- Turning this cam spaces six sliders evenly, at ±0.5, ±1.5 and ±2.5 pitches from its middle, from 12 to 42 mm pitch.
- The end stop allows a 300° swing, and up to 13.4° more each way. Its pin stands in line with the followers.
- Followers: rollers 8 mm across, at radius 21.5 to 26.5; their studs reach in to 20.5.
- From the middle: floating bearing, 12 bore, −114.25 to −120.25, with a circlip. Locating pair, 12 bore, 115.5 to 131.5, then a 5 mm spacer and an M12 × 1 nut. Pulley, 10 bore with 3 mm key, 141 to 166.
- Flag and stop dog, together 7.5 thick, sit outward from −134 on flats 8 apart under an M4 screw.
- Room: a tunnel 56 mm wide, its roof 26 mm from the cam's axis on the followers' side, with 52 mm recesses from ±111 to ±113.5.
- Loads: 2 N m, 700 N on one roller, 2,000°/s.
- The shop can't finish grooves after hardening. 300 a year.

A 30 mm change of pitch over 300° is 0.1 mm per degree, so the grooves have leads of 18, 54 and 90 mm. A 50 mm drum keeps the steepest at 32° and turns in the recesses with 1 mm to spare.

The roller touches 3.3 mm of flank. 700 N there gives √(700 × 113,000/(π × 4 × 3.3)) = 1,380 MPa, which would dent soft steel. Since the grooves can't be corrected after a quench, I start from wear steel of 450 HB. The bar is turned, a 5 mm ball mill cuts the grooves to 8.04 mm, and the journals are ground. The mill leaves 2.5 mm corners below the flanks, and the floor at radius 19 clears the studs by 1.5.

Past the swing each groove bends into a dwell and ends at 15°, beyond the stop. At 226 mm long, the drum keeps 3.2 mm of steel outside the outer grooves.

The flats are 7.2 mm long, shorter than flag and dog together, so the screw clamps them. The M4 hole at this end also takes the grinder's centre. A 0.3 mm chamfer at 90° would touch the centre only on an edge, so the hole's mouth has a 60° countersink, 6 mm across. That leaves 1 mm of steel to each flat and 5.7 mm of full thread.

CAD program (build123d, mm):

```python
"""Cam. +X lies between the grooves' ends, and carries the keyway and the stop dog."""

import math
from build123d import *

PITCH_CLOSED, PITCH_OPEN = 12, 42
PITCH_RATE = 0.1  # mm of pitch for a degree of the cam
SHARES = (-2.5, -1.5, -0.5, 0.5, 1.5, 2.5)  # each slider's place, in pitches from the middle
CAM_SWING = (PITCH_OPEN - PITCH_CLOSED) / PITCH_RATE
DOG_ANGLE = (360 - CAM_SWING) / 2  # from the stop pin to the stop dog, at either end of the swing
THREAD_PITCH = {2: 0.4, 3: 0.5, 4: 0.7, 5: 0.8}
RUN_OUT = 2  # pitches of drilled hole under a thread
POINT_ANGLE = 140
LEAD_IN = 0.3
BODY_L = 222
ROLLER_D = 8
IDLE_T = 10
RECESS_DEPTH = 2.5
JOURNAL_D = 12
BEARING_W = 8
FLOATING_W = 6
RING_SEAT_D = JOURNAL_D + 0.01  # m5: the inner rings are pressed on, the outer rings slide in
LIP_T = 2
SHOULDER_D = 16
IDLE_SHOULDER_D = 15
SPACER_L = 5
NUT_L = 4
CLIP_GROOVE_D = 11.5
CLIP_GROOVE_W = 1.1
DRUM_D, DRUM_L, DRUM_CHAMFER, SHAFT_CHAMFER = 50, 226, 0.5, 0.5
GROOVE_W = ROLLER_D + 0.04  # milled to size in steel that is already hard, so no quench moves it
FLANK_H, GROOVE_CORNER = 3.5, 2.5  # the round corners below the flanks are a ball mill's
FLOOR_R = DRUM_D / 2 - FLANK_H - GROOVE_CORNER
CONTACT_R = 23.25  # the middle of the roller's track
BLEND_R, OVERRUN = 5, 15  # past each end of the swing a groove turns into a dwell, and ends round after so many degrees
IDLE_SHOULDER = -BODY_L / 2 - (IDLE_T + RECESS_DEPTH - FLOATING_W) / 2
CLIP_AT = IDLE_SHOULDER - FLOATING_W
DOG_FLATS, DOG_SEAT_L, FLAG_THREAD = 8, 7.2, 8  # two flats on the idle journal carry flag and stop dog
DRIVE_SHOULDER = BODY_L / 2 + RECESS_DEPTH + LIP_T
SPACER_AT = DRIVE_SHOULDER + 2 * BEARING_W
NUT_AT = SPACER_AT + SPACER_L
RELIEF_AT, RELIEF_W, RELIEF_D = SPACER_AT + 2.5, 2, 10.5
PULLEY_AT = NUT_AT + NUT_L + 0.5
INPUT_D, INPUT_L, INPUT_PLAY = 10, 25, 0.01
SEAT_D = INPUT_D - INPUT_PLAY
CAM_END = PULLEY_AT + INPUT_L
CAM_KEY, CAM_KEY_L, CAM_KEY_SEAT, CAM_KEY_AT = 3, 16, 1.8, PULLEY_AT + 15.5  # DIN 6885
CENTRE_D, TIP_CENTRE_D = 4, 6  # 60 degree centres for grinding: in the pulley's end, and in the mouth of the flag screw's hole
IDLE_FACE = -BODY_L / 2 - IDLE_T
SENSOR_H = 12
FLAG_SEAT = IDLE_FACE - SENSOR_H - 1
CAM_TIP = FLAG_SEAT - DOG_SEAT_L
HIGH = (Align.CENTER, Align.CENTER, Align.MAX)


def turned(*outline):
    """The solid of an outline of (radius, z) points turned about Z."""
    with BuildPart() as solid:
        with BuildSketch(Plane.XZ):
            Polygon(*outline, align=None)
        revolve(axis=Axis.Z)
    return solid.part


def on_face(normal, points):
    """Places for holes that enter a face with this outward normal."""
    return Locations(*[Plane(point, z_dir=normal) for point in points])


def on_back(z, points):
    return on_face((0, 0, -1), [(x, y, z) for x, y in points])


def point_of(d):
    """Length of a drill's point."""
    return d / 2 / math.tan(math.radians(POINT_ANGLE / 2))


def hole(d, *further):
    """Cuts a hole with a chamfered mouth; further: its outline on from there, as (radius, z)."""
    add(turned((0, 0), (d / 2 + LEAD_IN, 0), (d / 2, -LEAD_IN), *further), mode=Mode.SUBTRACT)


def blind(d, depth, drill, drilled):
    hole(d, (d / 2, -depth), (drill / 2, -depth), (drill / 2, -drilled), (0, -drilled - point_of(drill)))


def tap_drill(m, depth):
    """Diameter and depth of the drilled hole for a thread."""
    return m - THREAD_PITCH[m], depth + RUN_OUT * THREAD_PITCH[m]


def tapped(m, depth):
    blind(m, depth, *tap_drill(m, depth))


def groove_lean(share, angle):
    """A groove's slope, in radians, where the cam has turned so far from closed: even over the swing, and fading in the blends."""
    past = max(-angle, angle - CAM_SWING, 0)
    slope = math.atan(math.degrees(abs(share) * PITCH_RATE) / CONTACT_R)
    return math.copysign(math.asin(max(math.sin(slope) - math.radians(past) * CONTACT_R / BLEND_R, 0)), share)


def groove_place(share, angle):
    """Where the slider stands there. Past the swing the outer ones run on by 0.75, and so stop short of the end plates."""
    run_on = BLEND_R * (math.cos(groove_lean(share, angle)) - math.cos(groove_lean(share, 0)))
    return share * (PITCH_CLOSED + PITCH_RATE * min(max(angle, 0), CAM_SWING)) + math.copysign(run_on, share * angle)


def groove_joints(share):
    """The angles at which dwell, blend, helix, blend and dwell begin and end."""
    blend = math.degrees(BLEND_R * math.sin(abs(groove_lean(share, 0))) / CONTACT_R)
    return [-OVERRUN, -blend, 0, CAM_SWING, CAM_SWING + blend, CAM_SWING + OVERRUN]


def on_groove(share, angle):
    """X is the roller's axis, and Y runs along the groove."""
    return Pos(0, 0, groove_place(share, angle)) * Rot(0, 0, -DOG_ANGLE - angle) * Rot(-math.degrees(groove_lean(share, angle)), 0, 0)


def groove(share):
    with BuildSketch(Plane.XZ) as section:
        with Locations((FLOOR_R, 0)):
            Rectangle(FLANK_H + GROOVE_CORNER + 1, GROOVE_W, align=(Align.MIN, Align.CENTER))
        fillet(section.vertices().group_by(Axis.X)[0], GROOVE_CORNER)
    joints, half = groove_joints(share), section.sketch.split(Plane.XY).face()
    with BuildPart() as cut:
        for start, end, steps in zip(joints, joints[1:], (4, 4, 40, 4, 4)):
            loft([on_groove(share, start + (end - start) * k / steps) * section.sketch.face() for k in range(steps + 1)])
        for angle, way in ((joints[0], -1), (joints[-1], 1)):
            add(on_groove(share, angle) * revolve(half, Axis((0, 0, 0), (way, 0, 0)), 180, mode=Mode.PRIVATE))
    return cut.part


def cam_idle_end():
    """Outline of the idle end, from its tip to the drum."""
    journal, shoulder = RING_SEAT_D / 2, IDLE_SHOULDER_D / 2
    return [(journal - SHAFT_CHAMFER, CAM_TIP), (journal, CAM_TIP + SHAFT_CHAMFER), (journal, IDLE_SHOULDER), (shoulder, IDLE_SHOULDER), (shoulder, -DRUM_L / 2),
            (DRUM_D / 2 - DRUM_CHAMFER, -DRUM_L / 2), (DRUM_D / 2, DRUM_CHAMFER - DRUM_L / 2)]


def cam_drive_end():
    """Outline of the drive end, from the pulley's seat to the drum."""
    journal, thread, seat, step = RING_SEAT_D / 2, JOURNAL_D / 2, SEAT_D / 2, RELIEF_AT + RELIEF_W / 2
    return [(seat - SHAFT_CHAMFER, CAM_END), (seat, CAM_END - SHAFT_CHAMFER), (seat, PULLEY_AT), (thread - SHAFT_CHAMFER, PULLEY_AT), (thread, PULLEY_AT - SHAFT_CHAMFER), (thread, step),
            (journal, step - SHAFT_CHAMFER), (journal, DRIVE_SHOULDER), (SHOULDER_D / 2, DRIVE_SHOULDER), (SHOULDER_D / 2, DRUM_L / 2), (DRUM_D / 2 - DRUM_CHAMFER, DRUM_L / 2), (DRUM_D / 2, DRUM_L / 2 - DRUM_CHAMFER)]


with BuildPart() as cam:
    add(turned((0, CAM_TIP), *cam_idle_end(), *cam_drive_end()[::-1], (0, CAM_END)))
    with BuildPart(mode=Mode.SUBTRACT):  # three right-hand grooves, and their left-hand twins
        add([groove(share) for share in SHARES if share < 0])
        mirror(about=Plane.XY)
    for z, width, d in ((CLIP_AT - CLIP_GROOVE_W, CLIP_GROOVE_W, CLIP_GROOVE_D), (RELIEF_AT, RELIEF_W, RELIEF_D)):
        add(turned((d / 2, z), (JOURNAL_D, z), (JOURNAL_D, z + width), (d / 2, z + width)), mode=Mode.SUBTRACT)
    with BuildSketch(Plane((SEAT_D / 2 - CAM_KEY_SEAT, 0, CAM_KEY_AT), x_dir=(0, 0, 1), z_dir=(1, 0, 0))):
        SlotOverall(CAM_KEY_L, CAM_KEY)
    extrude(amount=CAM_KEY, mode=Mode.SUBTRACT)
    with Locations((0, 0, FLAG_SEAT)):
        with PolarLocations(DOG_FLATS / 2, 2):
            Box(JOURNAL_D, JOURNAL_D, DOG_SEAT_L, align=(Align.MIN, Align.CENTER, Align.MAX), mode=Mode.SUBTRACT)
    with on_back(CAM_TIP, [(0, 0)]):
        tapped(4, FLAG_THREAD)
        Cone(0, TIP_CENTRE_D / 2, TIP_CENTRE_D / 2 / math.tan(math.radians(30)), align=HIGH, mode=Mode.SUBTRACT)
    with Locations((0, 0, CAM_END)):
        Cone(0, CENTRE_D / 2, CENTRE_D / 2 / math.tan(math.radians(30)), align=HIGH, mode=Mode.SUBTRACT)

result = cam.part
```
